The middle joint of a prosthetic finger turns on a hardened steel pin, but its moving segment is nylon. A pair of bearings in the nylon must keep the joint free of slack for years.

- Pin: ground to 2.96 mm.
- Seat: a reamed 4.5 mm hole through the nylon. Datum is the joint's middle plane. Each bearing's outer end lies 5.3 mm from it, and a slot for a rod takes the inner 1.2 mm on each side.
- Load: 160 N on the joint in a hard pinch, 700 N if the finger is forced open, shared by two bearings.
- Motion: about 94 degrees to and fro at each grip.
- The bearing must not turn or creep in the nylon.
- Sweat may reach it.
- Quantity: 2,400 a year.

Nylon alone would wear oval round a 3 mm pin, so a bronze ring spreads the load. Phosphor bronze runs well on hardened steel and stands sweat, and it turns quickly from bar.

I use nearly all of the 4.1 mm between outer end and slot: the bush is 4 mm long. With 80 N on each, the pin bears at 80 / (3 × 4) = 6.7 MPa and the nylon at 80 / (4.5 × 4) = 4.4 MPa, or 19 MPa when forced open. The bore is 3 mm, for 0.04 mm of play.

A smooth press fit would relax as the nylon creeps. The outside is therefore knurled to 4.58 mm, 0.08 mm over the hole, so that its ridges bite and stop it from turning. The knurl is rolled while the bar is still solid, as the finished wall is only 0.8 mm. A 0.3 mm chamfer starts the bush straight.

The model, in CadQuery:

```python
"""Tip bush. Z = 0 is its outer end, 5.3 mm from the joint's middle plane; Z runs inward, so the chamfered end enters the nylon first."""

import cadquery as cq

PIN_D = 3
BUSH_D = 4.5
TIP_BUSH_LENGTH = 4


def bush(outside, bore, length, lead):
    return (
        cq.Workplane("XY")
        .circle(outside / 2)
        .extrude(length)
        .faces(">Z")
        .edges()
        .chamfer(lead)
        .faces(">Z")
        .workplane()
        .hole(bore)
    )


TIP_BUSH = (BUSH_D + 0.08, PIN_D, TIP_BUSH_LENGTH, 0.3)  # knurled, as it sits in nylon

result = bush(*TIP_BUSH)
```
